Between the cheeks of a robot's wrist hangs the unit that tilts the tool and turns it. Its housing is wanted. The datum is the point where the tilting axis crosses the tool's axis.

- The cheeks stand 96.5 mm to either side. A hub from each, 90 mm across, ends 88.5 mm from the datum, with its shim. Each brings eight M10 screws of class 12.9 on a 68 mm circle; the left one drives, and has two 8 mm dowels on that circle.
- A bought reducer seats 128 mm forward: spigot 140 mm, body 134 mm across and 43 mm deep, eight M8 screws on 172 mm.
- Its motor, 112 mm across the corners, reaches 120 mm behind the datum, into a separate cover. That seats 62 mm behind the datum, with four M6 screws on a 156 mm circle.
- The motor's leads enter through the right hub's 44 mm bore.
- A 6 mm gauge pin sets each axis at zero. For the tilt, axis 5, it comes through the left cheek, 118 mm from the datum and 7° above forward. For the tool's turning, axis 6, it comes through the reducer's flange, on the 172 mm circle, 15° to the right of the top.
- The housing must swing within 165 mm of the tilting axis.
- The tool weighs up to 200 kg. The drive's peak is 2,450 N m.

Reducer, motor and two hubs meet in one small body, so it is a ductile iron casting, machined from four sides.

A 136 mm bore runs right through. It clears the reducer's body by 1 mm all round and lets reducer and motor slide in as one unit from the front. The wall is about 14 mm at the waist. The front swells to 186 mm across for the M8 threads, and the rear to 172 mm for the motor cover's four screws.

Each side has a boss faced at 92.5 mm, 4 mm inside the cheek. A recess 4 mm deep centres the hub.

At the left hub, eight M10 screws at 48 kN hold 8 × 48,000 × 0.15 × 0.034 = 1,960 N m by friction. The dowels take the other 490 N m, about 7 kN each.

The front corner swings at 158 mm. A hollow bulge on top reaches the same radius.

The model, in build123d:

```python
"""Tilt housing."""

import math
from collections import namedtuple
from functools import cache
from build123d import *

Facing = namedtuple("Facing", "name way level")
Seat = namedtuple("Seat", "name way level points d depth lead", defaults=(1,))
Spigot = namedtuple("Spigot", "name way level points d depth outer lead", defaults=(1,))
Holes = namedtuple("Holes", "name way level points d depth kind head sunk pitch", defaults=("drill", 0, 0, 0))
Reducer = namedtuple("Reducer", "outer flange spigot body back output front circle count bolt out_circle out_count out_bolt ring cord")
Bearing = namedtuple("Bearing", "bore outer width")


def polar(radius, angle, centre=(0, 0)):
    return centre[0] + radius * math.cos(math.radians(angle)), centre[1] + radius * math.sin(math.radians(angle))


def ring(circle, count, start=0.0, centre=(0, 0)):
    return [polar(circle / 2, start + 360 * k / count, centre) for k in range(count)]


def box(a0, a1, b0, b1, radius=0):
    return [(a0, b0, radius), (a1, b0, radius), (a1, b1, radius), (a0, b1, radius)]


MIDDLE = [(0, 0)]
PITCH = {3: 0.5, 4: 0.7, 5: 0.8, 6: 1, 8: 1.25, 10: 1.5, 12: 1.75, 16: 2, 20: 2.5, 24: 3}
TAP_DRILL = {3: 2.5, 4: 3.3, 5: 4.2, 6: 5, 8: 6.8, 10: 8.5, 12: 10.2, 16: 14, 20: 17.5, 24: 21}
PLAY = 0.06
SNUG = 0.02
SHIM_T = 0.5
DRAFT = 2
ZERO_PIN_D = 6


def zero_hole(axis, way, level, point, depth):
    """One of a pair: a gauge pin enters both when the axis stands at zero."""
    return Holes(f"axis {axis} zero hole", way, level, [point], ZERO_PIN_D, depth, "ream")


REDUCER_6 = Reducer(186, 27, 140, 134, 43, 120, 42, 172, 8, 8, 72, 9, 10, 152, 3.53)
HUB_BEARING = Bearing(90, 125, 23)
FLOOR_BEARING = Bearing(20, 47, 14)
COVER_BEARING = Bearing(17, 40, 12)
PINION_BEARING = Bearing(25, 38, 30)
FLOOR_T_GEARS = 20
HUB_END = -27
HUB_BORE = 44
HUB_SCREWS = ring(68, 8, 22.5)
HUB_DOWELS = ring(68, 2)
HUB_R, FLOOR_JOURNAL_R, COVER_JOURNAL_R, AXLE_R = ((bearing.bore + SNUG) / 2 for bearing in (HUB_BEARING, FLOOR_BEARING, COVER_BEARING, PINION_BEARING))
FORK_HALF = 96
GEARS_5_Y = FORK_HALF + FLOOR_T_GEARS
ZERO_5 = polar(118, 7)
TILT_REAR, REDUCER_6_X, TILT_HALF = -62, 128, GEARS_5_Y + HUB_END - SHIM_T + 4
TILT_PROFILE = [(0, TILT_REAR), (86, TILT_REAR), (82, 70, 40), (93, 98, 15), (93, REDUCER_6_X), (0, REDUCER_6_X)]
TILT_BORE, MOTOR_COVER_SCREWS = 136, ring(156, 4, 45)
ZERO_6_ANGLE = 15
TILT_CUTS = dict(
    front=Facing("reducer 6 face", "+X", REDUCER_6_X),
    spigot=Seat("reducer 6 seat", "+X", REDUCER_6_X, MIDDLE, REDUCER_6.spigot, 14),
    case=Holes("reducer 6 threads", "+X", REDUCER_6_X, ring(REDUCER_6.circle, REDUCER_6.count), 8, 16, "tap"),
    rear=Facing("motor cover face", "-X", TILT_REAR),
    cover=Holes("motor cover threads", "-X", TILT_REAR, MOTOR_COVER_SCREWS, 6, 13, "tap"),
    **{side + cut.name: cut for side, way, s in (("left ", "+Y", 1), ("right ", "-Y", -1)) for cut in (
        Facing("hub face", way, s * TILT_HALF),
        Seat("hub recess", way, s * TILT_HALF, MIDDLE, 2 * HUB_R + PLAY, 4, 0.5),
        Holes("hub threads", way, s * (TILT_HALF - 4), HUB_SCREWS, 10, 35, "tap"))},
    dowel=Holes("hub dowel holes", "+Y", TILT_HALF - 4, HUB_DOWELS, 8, 10, "ream"),
    zero_5=zero_hole(5, "+Y", 93, ZERO_5, 11),
    zero_6=zero_hole(6, "+X", REDUCER_6_X, polar(REDUCER_6.circle / 2, ZERO_6_ANGLE + 90), 10),
)


def direction(way):
    return Vector(*(float(way[0] + "1") * (way[1] == axis) for axis in "XYZ"))


def across(axis, level=0.0):
    """The sketch plane across an axis."""
    return {"X": Plane.YZ.offset(level), "Y": Plane.XZ.offset(-level), "Z": Plane.XY.offset(level)}[axis]


def mouth(way, level, point=(0, 0)):
    """A place on a face that looks that way, with z out of the face."""
    plane = across(way[1], level)
    return Plane(plane.from_local_coords(point), plane.x_dir, direction(way)).location


def outline(points):
    """A face inside straight lines, with the corners rounded that have a radius."""
    corners, runs = [Vector(*p[:2]) for p in points], []
    for k, point in enumerate(points):
        here, radius = corners[k], point[2] if len(point) > 2 else 0
        back, on = (corners[k - 1] - here).normalized(), (corners[(k + 1) % len(points)] - here).normalized()
        half = math.radians(back.get_angle(on)) / 2
        leg = radius / math.tan(half)
        runs.append((here + back * leg, here + (back + on).normalized() * (radius / math.sin(half) - radius), here + on * leg) if radius else (here,))
    return joined(runs)


def joined(runs):
    edges = []
    for run, following in zip(runs, runs[1:] + runs[:1]):
        edges += [Edge.make_three_point_arc(*run[k:k + 3]) for k in range(0, len(run) - 2, 2)]
        edges.append(Edge.make_line(run[-1], following[0]))
    return Face(Wire(edges))


def disc(d, centre=(0, 0)):
    return Face(Wire.make_circle(d / 2, Plane((*centre, 0))))


def turned(profile, axis="Z", centre=(0, 0), mode=Mode.ADD):
    """Revolves a profile of (radius, level) about an axis."""
    plane, along = across(axis), direction("+" + axis)
    origin = plane.from_local_coords(centre)
    revolve(Plane(origin, plane.y_dir * -1, along.cross(plane.y_dir)) * outline(profile), Axis(origin, along), mode=mode)


def prism(shape, axis, start, end, mode=Mode.ADD):
    """Extrudes a face or an outline along an axis."""
    face = outline(shape) if isinstance(shape, list) else shape
    extrude(across(axis, start) * face, end - start, dir=direction("+" + axis), mode=mode)


def lofted(sections, axis, mode=Mode.ADD, ruled=True, turns=(0,)):
    """Lofts through (level, face or outline) along an axis, and repeats that about z."""
    body = loft([across(axis, level) * (outline(shape) if isinstance(shape, list) else shape) for level, shape in sections], ruled=ruled, mode=Mode.PRIVATE)
    add([Rot(0, 0, turn) * body for turn in turns], mode=mode)


def bosses(points, d, axis, root, top, slope=DRAFT, mode=Mode.ADD):
    for point in points:
        turned([(0, root), (d / 2 + abs(top - root) * math.tan(math.radians(slope)), root), (d / 2, top), (0, top)], axis, point, mode)


def blend(radius):
    """Rounds the edges where the last feature meets the rest."""
    fillet(edges(Select.NEW), radius)


def cut_profile(cut):
    """What a cutter takes away, as (radius, height over the face)."""
    r = cut.d / 2
    if isinstance(cut, Spigot):
        return [(r - cut.lead, 0), (cut.outer / 2, 0), (cut.outer / 2, -cut.depth), (r, -cut.depth), *([(r, -cut.lead)] if cut.lead else [])]
    if isinstance(cut, Seat):
        return [(0, 0), *([(r + cut.lead, 0)] if cut.lead else []), (r, -cut.lead), (r, -cut.depth), (0, -cut.depth)]
    top = [(0, 0), (cut.head / 2, 0), (cut.head / 2, -cut.sunk), (r, -cut.sunk)] if cut.head else [(0, 0), (r, 0)]
    drill, depth = pilot_hole(cut)
    point = drill / 2 * math.tan(math.radians(20))
    return [*top, (r, -cut.depth), *([(drill / 2, -cut.depth), (drill / 2, -depth)] if depth > cut.depth else []), (0, -depth - point)]


def pilot_hole(cut):
    """The drill that opens a hole, and its depth at full diameter."""
    if cut.kind == "tap":
        return cut.d - cut.pitch if cut.pitch else TAP_DRILL[cut.d], cut.depth + 2 * (cut.pitch or PITCH[cut.d])
    if cut.kind in ("ream", "bore"):
        return cut.d - (0.2 if cut.d <= 13 else 0.5), cut.depth + 1
    return cut.d, cut.depth


def listed(cuts):
    return list(cuts.values()) if isinstance(cuts, dict) else list(cuts)


def machine(cuts):
    """Cuts seats, spigots and holes. Faced planes are drawn at size."""
    for kinds in ((Seat, Spigot), Holes):
        tools = [(cut, Solid.revolve(Plane.XZ * outline(cut_profile(cut)), 360, Axis.Z)) for cut in listed(cuts) if isinstance(cut, kinds)]
        if tools:
            add([mouth(cut.way, cut.level, point) * tool for cut, tool in tools for point in cut.points], clean=False, mode=Mode.SUBTRACT)


@cache
def tilt_housing_skin():
    with BuildPart() as skin:
        turned(TILT_PROFILE, "X")
        for side in (1, -1):
            bosses(MIDDLE, 106, "Y", side * 50, side * TILT_HALF, 4)
            blend(5)
        lofted([(55, box(-58, 88, -58, 58, 25)), (90, box(-54, 85, -56.5, 56.5, 26)), (115, box(-48, 80, -54, 54, 28)), (140, box(-28, 68, -45, 45, 30)), (150, box(-5, 50, -30, 30, 22))], "Z", ruled=False)
    return skin.part


@cache
def tilt_housing_room():
    with BuildPart() as room:
        prism(disc(TILT_BORE), "X", TILT_REAR - 15, REDUCER_6_X + 15)
        prism(disc(HUB_BORE), "Y", -TILT_HALF - 15, -40)
        lofted([(40, box(-44, 74, -44, 44, 16)), (110, box(-37, 69, -43, 43, 18)), (136, box(-12, 54, -30, 30, 18))], "Z")
    return room.part


skin = tilt_housing_skin()
room = tilt_housing_room()
cuts = TILT_CUTS

with BuildPart() as piece:
    add(skin)
    add(room, mode=Mode.SUBTRACT)
    machine(cuts)

result = piece.part
```
